We need the end rib where a drone's outer wing panel plugs onto the inner one, 120 a year. Origin: x forward from the main tube's axis, z up from the chord line.

The section is NACA 4415 with a 550 mm chord, from x = 182 to -368, under 1.1 mm skins. Glass tape lines the nose. Through the rib pass the 52 mm main tube at (0, 19), a 20 mm pin at (-243, 14) and a 24 mm connector at (-196, 16). The spar stands at x = -70: a 4 mm web, slotted from below to half height, with 20 x 3 mm caps whose outer faces are at z = 58 and -14.2. Stringers 8 mm deep and 6 mm wide lie under the upper skin at 14, 34 and 57% of the chord, and on the lower at 18 and 63%.

At 3 g up to 3.5 kN passes between tube and spar.

The load crosses from tube to spar through the plate between them. Between the recesses for the caps it is 66 mm deep, so 6 mm plywood sees 3,500 / 396 = 9 MPa in shear. That is close for plywood, so I leave this stretch solid, and the joint must be tested to failure.

The rib fills the section less a glue line. It stops 15 mm behind the leading edge to clear the tape, and 36 mm short of the trailing edge, where it would be too thin to help.

A 4.2 mm slot from the top lets it slide up onto the spar web, and shallow recesses take the caps. Five notches hold the stringers. The one above the tube leaves about 9 mm of wood.

Two lightening holes, 49 and 41 mm, lie ahead of the tube and behind the spar. Above the rear one only 4 mm remains under a stringer, away from the main load. Laser cutting makes every opening in one setting.

The model, in build123d:

```python
"""Outer rib 1. Ribs 1 to 6 of the outer panel, halved into the spar"""

import math
from build123d import *

BOND = 0.1  # glue line
PLAY = 0.2  # on the diameter of tubes that are bonded in
SEAM = 0.3  # between panels that come apart
RIB = 6
WEB = 4
DOUBLE_RIB = 2 * RIB  # at the root of each inner panel
CLEAR = {3: 3.4, 4: 4.5, 5: 5.5, 6: 6.6, 8: 9}
HALF = {1: "upper", -1: "lower"}
ROOT_Y, JOINT_Y, CAP_Y, TIP_Y = 350, 1110, 3170, 3250
ROOT_LE, TIP_LE, ROOT_TE, OUTER_TE = 240, 22, -385, -368
CAMBER, THICKNESS, TRAILING_EDGE = 0.04, 0.15, 1.5
SKIN = 1.1  # what the sheet thins to
TUBE_Z = 19
SPAR_TUBE = (52, 2.5)
PIN_TUBE = (20, 2)
SPAR_TUBE_Y = 760, 1860
REAR_PIN = (-243, 14)
SPAR_X = -70
CAP = (20, 3)
CAP_TOP = (58, 40.3)
CAP_BOTTOM = -14.2
SIGNAL_WAY = (-196, 16, 24)
RIB_NOSE, RIB_TAIL = 0.027, 36  # ribs stop short of the leading edge by this share of the chord, clear of the nose's tape, and short of the trailing edge
STRINGER, STRINGER_NOTCH = (8, 6), 6.7  # depth and width
STRINGERS = {"Inner stringer": ("inner", 4, (0.15, 0.28, 0.44, 0.57, 0.69), (0.13, 0.3, 0.44, 0.57, 0.69)),
             "Outer stringer": ("outer", 6, (0.14, 0.57), (0.18, 0.63)), "Short stringer": ("outer", 3, (0.34,), ())}
BOOM_Y = 1015
HARDPOINT = (32, 36)
HINGE_REACH = 21
AILERON_AXIS = (-266, 12)
AILERON_START = 1440
AILERON_Y = (1872, 2738)
PUSHROD = 120
SERVO_CASE = (-13, 47, 26)
SERVO_BOLTS = (-20, 54)
SERVO_OFFSET = 17.5
SERVO_RIB = -SERVO_OFFSET - RIB / 2  # from the horn
INNER_RIB_Y = [ROOT_Y + SEAM + DOUBLE_RIB / 2, 520, 750, BOOM_Y - (HARDPOINT[1] + RIB) / 2, BOOM_Y + (HARDPOINT[1] + RIB) / 2, JOINT_Y - SEAM - RIB / 2]
OUTER_RIB_Y = [JOINT_Y + RIB / 2, AILERON_START - RIB / 2, AILERON_Y[0] + SERVO_RIB, sum(AILERON_Y) / 2, AILERON_Y[1] + SERVO_RIB, CAP_Y - RIB / 2]


def outline(*runs):
    """A closed wire through splines (lists of points) and corners (single points)."""
    runs = [run if isinstance(run, list) else [Vector(run)] for run in runs]
    edges = []
    for run, following in zip(runs, runs[1:] + runs[:1]):
        if len(run) > 1:
            edges.append(Edge.make_spline(run, parameters=list(range(len(run)))))
        if (run[-1] - following[0]).length > 1e-6:
            edges.append(Edge.make_line(run[-1], following[0]))
    return Wire(edges)


def wing_foil(y):
    """A section: y, leading edge, trailing edge, camber, thickness."""
    lead = ROOT_LE + (TIP_LE - ROOT_LE) * (y - ROOT_Y) / (TIP_Y - ROOT_Y)
    trail = ROOT_TE + (OUTER_TE - ROOT_TE) * (min(y, JOINT_Y) - ROOT_Y) / (JOINT_Y - ROOT_Y)
    return y, lead, trail, CAMBER, THICKNESS


def foil_point(foil, half, u):
    y, lead, trail, camber, thickness = foil
    s, chord = u * u, lead - trail
    mean = camber * ((0.8 * s - s * s) / 0.16 if s < 0.4 else (0.2 + 0.8 * s - s * s) / 0.36)
    depth = 5 * thickness * (0.2969 * u - 0.126 * s - 0.3516 * s ** 2 + 0.2843 * s ** 3 - 0.1036 * s ** 4)
    return Vector(lead - s * chord, y, chord * (mean + half * depth) + half * s * TRAILING_EDGE)


def foil_z(foil, half, x):
    return foil_point(foil, half, math.sqrt((foil[1] - x) / (foil[1] - foil[2]))).Z


def foil_side(foil, half, inset=0.0, short=0.0):
    """Points of the upper or lower surface from the nose aft, set in by inset, ending short of the trailing edge."""
    end, points = math.sqrt(1 - short / (foil[1] - foil[2])), []
    for u in (end * k / 20 for k in range(21)):
        way = (foil_point(foil, half, u + 1e-6) - foil_point(foil, half, u)).normalized()
        points.append(foil_point(foil, half, u) + Vector(-way.Z, 0, way.X) * half * inset)
    return points


def foil_wire(foil, inset=0.0, short=0.0):
    return outline(foil_side(foil, 1, inset, short)[::-1] + foil_side(foil, -1, inset, short)[1:])


def rib_face(foil, wall=SKIN, taped=True):
    """The room between the skins, laid flat: x forward, y up."""
    with BuildSketch() as face:
        add(Plane.XZ.to_local_coords(Face(foil_wire((0, *foil[1:]), wall + BOND, RIB_TAIL))))
        if taped:
            split(bisect_by=Plane.YZ.offset(foil[1] - RIB_NOSE * (foil[1] - foil[2])), keep=Keep.BOTTOM)
    return face.sketch


def cap_top(y):
    return CAP_TOP[0] + (CAP_TOP[1] - CAP_TOP[0]) * (y - JOINT_Y) / (CAP_Y - JOINT_Y)


def servo_seat(axis):
    """The window and the two screw holes that a rib has for its servo."""
    x, z = axis[0] + PUSHROD, axis[1]
    with BuildSketch() as seat:
        with Locations((x + sum(SERVO_CASE[:2]) / 2, z)):
            Rectangle(SERVO_CASE[1] - SERVO_CASE[0] + 0.6, SERVO_CASE[2] + 0.6)
        with Locations([(x + dx, z) for dx in SERVO_BOLTS]):
            Circle(CLEAR[4] / 2)
    return seat.sketch


def lightening(foil, x):
    """A hole midway between the skins: x, z, diameter."""
    top, bottom = foil_z(foil, 1, x), foil_z(foil, -1, x)
    return x, (top + bottom) / 2, round(0.6 * (top - bottom))


def round_holes(holes):
    with BuildSketch() as sketch:
        for x, z, diameter in holes:
            with Locations((x, z)):
                Circle(diameter / 2)
    return sketch.sketch


def under_skin(y, half, share):
    """A point a glue line inside a skin, and the way out from there."""
    foil, u = wing_foil(y), math.sqrt(share)
    along = (foil_point(foil, half, u + 1e-6) - foil_point(foil, half, u)).normalized()
    outward = Vector(along.Z, 0, -along.X) * half
    return foil_point(foil, half, u) - outward * (SKIN + BOND), outward


def rib_stations(panel):
    return INNER_RIB_Y if panel == "inner" else OUTER_RIB_Y


def stringer_lines(name):
    return [(half, share) for half, shares in zip(HALF, STRINGERS[name][2:]) for share in shares]


def stringer_ribs(name):
    """The ribs that are notched for it. The inner panel's stringers butt on their first and last, which carry the boom's twist."""
    panel, last = STRINGERS[name][:2]
    return range(2, last) if panel == "inner" else range(1, last + 1)


def stringer_notches(panel, k):
    with BuildSketch() as notches:
        for name in (name for name, row in STRINGERS.items() if row[0] == panel and k in stringer_ribs(name)):
            for at, outward in (under_skin(rib_stations(panel)[k - 1], *line) for line in stringer_lines(name)):
                with Locations(Pos(at.X, at.Z) * Rot(0, 0, math.degrees(math.atan2(outward.Z, outward.X)))):
                    Rectangle(2 * (STRINGER[0] + BOND), STRINGER_NOTCH)
    return notches.sketch


k = 1

y = OUTER_RIB_Y[k - 1]
foil, has_servo = wing_foil(y + RIB / 2), k in (3, 5)
holes = [(0, TUBE_Z, SPAR_TUBE[0] + PLAY), lightening(foil, 60)] if y < SPAR_TUBE_Y[1] else [lightening(foil, (foil[1] + SPAR_X) / 2)]
holes += [(*REAR_PIN, PIN_TUBE[0] + PLAY)] * (k <= 2) + [SIGNAL_WAY] * (k <= 4) + [lightening(foil, -128)] * (not has_servo)
with BuildPart() as rib:
    with BuildSketch():
        add(rib_face(foil))
        add(round_holes(holes), mode=Mode.SUBTRACT)
        add(stringer_notches("outer", k), mode=Mode.SUBTRACT)
        if has_servo:
            add(servo_seat(AILERON_AXIS), mode=Mode.SUBTRACT)
        if y > AILERON_START:
            with Locations((AILERON_AXIS[0] + HINGE_REACH + WEB, 0)):
                Rectangle(200, 200, align=(Align.MAX, Align.CENTER), mode=Mode.SUBTRACT)
        with Locations((SPAR_X, (cap_top(y) + CAP_BOTTOM) / 2)):
            Rectangle(WEB + PLAY, 100, align=(Align.CENTER, Align.MIN), mode=Mode.SUBTRACT)
        with Locations((SPAR_X, cap_top(y) - CAP[1] - BOND)):
            Rectangle(CAP[0] + PLAY, 50, align=(Align.CENTER, Align.MIN), mode=Mode.SUBTRACT)
        with Locations((SPAR_X, CAP_BOTTOM + CAP[1] + BOND)):
            Rectangle(CAP[0] + PLAY, 50, align=(Align.CENTER, Align.MAX), mode=Mode.SUBTRACT)
    extrude(amount=RIB / 2, both=True)

result = rib.part
```
